- Driven by a polished, nitrided steel worm at 40:1; turns the output shaft with 55 N m, 82 N m when starting.
- Datum: wheel axis and mid-plane.
- Worm: one right-hand start, axis 50.8 mm away and square to the wheel's. Pitch diameter 21.24, outside 25.24, root 16.24, axial pitch 6.31 mm, flanks at 20 degrees.
- Backlash: 0.1 to 0.25 mm.
- Shaft: 28.025 mm seat, with a key 8 mm wide and 25 mm long whose top is 17 mm from the axis. A collar and a spacer, both 34 mm across, clamp the hub at 16 mm each side.
- Must pass a 90 mm bore.
- Sliding speed 2 m/s in polyglycol oil.
- The shop has no hob small enough for this worm.
- 3,000 a year.

Teeth that slide at 2 m/s on hard steel call for tin bronze. The blank is turned from continuous-cast CuSn12 and the keyway broached. With no hob to suit, the 40 gaps are milled to the shape that the worm's thread sweeps, then polished.

The rim is 16 mm wide and 86.4 mm across, which passes the 90 mm bore. A throat of 8.6 mm radius, centred on the worm's axis, lets the teeth wrap the worm and touch along a line. The gaps have round roots and leave 0.66 mm beyond the worm's tip. They are cut for 0.2 mm of backlash.

The hub is 46 mm across and 32 mm long, so the wheel sits square on its shaft. The key bears with about 70 MPa in running and 105 MPa at starting. The 28 mm bore is a light press fit, and both its mouths have a lead-in.

The part in FreeCAD (millimetres):

```python
"""Worm wheel."""

import math
import FreeCAD as App
import Part
from FreeCAD import Vector

LEAD_IN = 1
CENTRES, MODULE, TEETH, PRESSURE, LEAD_ANGLE, BACKLASH = 50.8, 2, 40, 20, 5.4, 0.2
LEAD = math.pi * MODULE / math.cos(math.radians(LEAD_ANGLE))
WHEEL_D = TEETH * LEAD / math.pi
WORM_D = 2 * CENTRES - WHEEL_D
WORM_TIP = WORM_D + 2 * MODULE
WHEEL_W, WHEEL_HUB_D, WHEEL_HUB_L, WHEEL_BORE = 16, 46, 32, 28
WHEEL_KEY = (25, 8, 7)
WHEEL_KEY_TOP = 17.3
Z_AXIS = Vector(0, 0, 1)


def polar(r, angle, z):
    return Vector(r * math.cos(math.radians(angle)), r * math.sin(math.radians(angle)), z)


def turn(*corners):
    """Revolves a section of (radius, z) corners about z."""
    points = [Vector(x, 0, z) for x, z in corners]
    return Part.Face(Part.makePolygon(points + points[:1])).revolve(Vector(), Z_AXIS, 360)


def worm_gap(d):
    """The width of the worm's groove at a diameter."""
    return LEAD / 2 + (d - WORM_D) * math.tan(math.radians(PRESSURE))


WHEEL_SIDE = [(WHEEL_HUB_D / 2, WHEEL_HUB_L / 2), (WHEEL_HUB_D / 2 + 2, WHEEL_W / 2), (WHEEL_D / 2 + 1.5 * MODULE, WHEEL_W / 2)]
THROAT_R, GAP_R = WORM_D / 2 - MODULE, WORM_D / 2 + 1.33 * MODULE


def gap_section(z):
    """What the worm's thread sweeps out of the wheel as the two roll together, z from the wheel's middle; the root is round."""
    r = WHEEL_D / 2
    root, tip = (CENTRES - math.sqrt(reach**2 - z**2) for reach in (GAP_R, WORM_TIP / 2))

    def thread(x, side):
        return LEAD * math.atan2(z, CENTRES - x) / math.tau + side * (LEAD - worm_gap(2 * math.hypot(z, CENTRES - x)) + BACKLASH) / 2

    def contact(x, side):
        y = (r - x) * 0.001 / (thread(x + 0.001, side) - thread(x, side))  # where the flank's normal meets the pitch point
        return math.hypot(x, y), math.degrees(math.atan2(y, x) - (y - thread(x, side)) / r)

    def flank(side):
        return [polar(*contact(tip + (r + 1.4 * MODULE - tip) * k / 4, side), z) for k in range(5)]

    a, b = flank(-1), flank(1)
    curve_a, curve_b = Part.BSplineCurve(), Part.BSplineCurve()
    curve_a.interpolate(a)
    curve_b.interpolate(b)
    arc = Part.Arc(a[0], polar(root, math.degrees(thread(root, 0) / r), z), b[0])
    line = Part.LineSegment(a[-1], b[-1])
    return Part.Wire([curve_a.toShape(), line.toShape(), curve_b.toShape(), arc.toShape()])


def tooth_gap():
    sections = [gap_section(k * (WHEEL_W + 1) / 6) for k in range(-3, 4)]
    return Part.makeLoft(sections, True, False, False, 8)


# The shop's hob is too large for the throat, so the teeth are milled to the worm's form and polished
half = [(WHEEL_BORE / 2, WHEEL_HUB_L / 2 - LEAD_IN), (WHEEL_BORE / 2 + LEAD_IN, WHEEL_HUB_L / 2), *WHEEL_SIDE]
wheel = turn(*half, *[(x, -z) for x, z in reversed(half)])
wheel = wheel.cut(Part.makeTorus(CENTRES, THROAT_R))
# Turn the seam into a tooth gap, so that it splits no tooth tip
wheel = wheel.rotated(Vector(), Z_AXIS, 180 / TEETH)

keyway = Part.makeBox(WHEEL_KEY_TOP, WHEEL_KEY[1], WHEEL_HUB_L, Vector(0, -WHEEL_KEY[1] / 2, -WHEEL_HUB_L / 2))
wheel = wheel.cut(keyway)

gap = tooth_gap()
wheel = wheel.cut([gap.rotated(Vector(), Z_AXIS, (k + 0.5) * 360 / TEETH) for k in range(TEETH)])

result = wheel
Part.show(result)
```
